Each corner post of a 450 kg machine ends in open square tube, 40 mm outside with a 2 mm wall and 4 mm corner radii. This part closes the post's lower end and takes a levelling castor on the post's axis. The castor has an M12 stem whose thread stands 12 mm above a flange of 72 mm diameter, and the flange bears against the part from below. The castor swivels, and its wheel runs 46 mm off the stem's axis. On an uneven floor two castors may carry everything, 2.2 kN each, and rolling over door sills adds side knocks. At four per machine, 100 are needed a year.

The castor's flange passes the weight up into the post's walls, but the wheel stands 46 mm off the axis and the part's edge only 20 mm. The flange therefore pries on that edge, and the thread holds it with 2.2 × (46 − 20) / 20 = 2.9 kN, besides taking the knocks. On the M12 stem's 84 mm² that is 34 MPa. A thickness of 12 mm uses the stem's whole thread, one diameter of engagement in steel.

The outline is 40 × 40 mm with 4 mm corners, the same as the tube, so nothing stands out beyond the post and the weld can run round the common edge. S235 welds readily to the post. At 2.2 kN the post's wall, about 294 mm² in section, sees 7.5 MPa from the weight itself. The wheel's offset adds a moment of 2.2 kN × 46 mm = 101 N m. With the wheel toward a corner, 26.6 mm out on a section of 69,400 mm⁴, that is 39 MPa more. The 46 MPa together are a fifth of S235's yield.

Blank and hole are laser-cut from 12 mm plate in one go, then the hole is tapped M12 right through. The piece is tumbled to take off the burrs. Its thread is masked when the welded frame is powder coated.

CAD program (OpenSCAD, mm):

```openscad
// Foot plate.

$fn = 96;

TUBE = 40;
TUBE_R = 4;
HALF = TUBE / 2;
FOOT_T = 12;
STEM_D = 12;   // M12 for the castor's stem
eps = 0.01;

module rounded_square(size, r) {
    offset(r) offset(delta = -r) square(size, center = true);
}

difference() {
    linear_extrude(FOOT_T) rounded_square(2 * HALF, TUBE_R);
    translate([0, 0, -eps]) cylinder(d = STEM_D, h = FOOT_T + 2 * eps);
}
```
